The gear oil stands about 21 mm above the motor shaft's axis, so the shaft's lip seal lies under oil. The gears stir wear particles into it. I want something on the shaft that helps to keep these away from the lip.

The shaft is 16.00 mm steel and turns at about 1380 rpm in either direction. The seal is 30 mm outside. Measured from the seal's oil-side face, the 16 mm length goes on for 10 mm, and the part must stay within that. The seal's housing stands 0.5 mm proud of the seal; in front of it is a round recess about 74 mm across.

It goes on from the shaft's end, after the seal, and must stay square and in place without any further part. It carries no load but its own. 20,000 a year, at pennies each.

A plain spinning disc helps here; how much is to be tested. At its 16 mm radius and 144.5 rad/s, oil that turns with it feels 144.5² x 0.016 = 334 m/s², about 34 times gravity, which drives the heavier steel particles outward. The 32 mm disc is a little larger than the 30 mm seal, so it also shields the seal's face from the oil that the pinion stirs up.

It is stamped from 1.5 mm DC01. A disc of that thickness alone would have only 1.5 mm of grip and could sit crooked. So a collar is drawn up round the hole, 3 mm high and 0.75 mm thick, which gives 4.5 mm on the shaft.

The hole is 15.93 mm, 0.07 mm tight. That stretches the collar by 0.4 %, past the yield point of this soft steel, so it grips with nearly the same force whatever the exact size of the hole. No screw or adhesive is needed.

The edges are deburred by tumbling.

The model, in build123d:

```python
"""Oil flinger.

z runs along the shaft, away from the seal. z = 0 is the disc's flat face, which sits
1.3 mm from the seal's oil-side face and so 0.8 mm clear of the seal's housing.
"""

from build123d import *

def turned(points):
    """A section of (radius, z) points, revolved about z."""
    with BuildPart() as body:
        with BuildSketch(Plane.XZ):
            Polygon(*points, align=None)
        revolve(axis=Axis.Z)
    return body.part


FLINGER, FLINGER_COLLAR = (15.93, 32, 1.5), 3


def make_ring(bore, outside, width):
    return turned([(bore / 2, 0), (outside / 2, 0), (outside / 2, width), (bore / 2, width)])


bore, _, thickness = FLINGER
with BuildPart() as flinger:
    add([make_ring(*FLINGER), make_ring(bore, bore + thickness, thickness + FLINGER_COLLAR)])

result = flinger.part
```
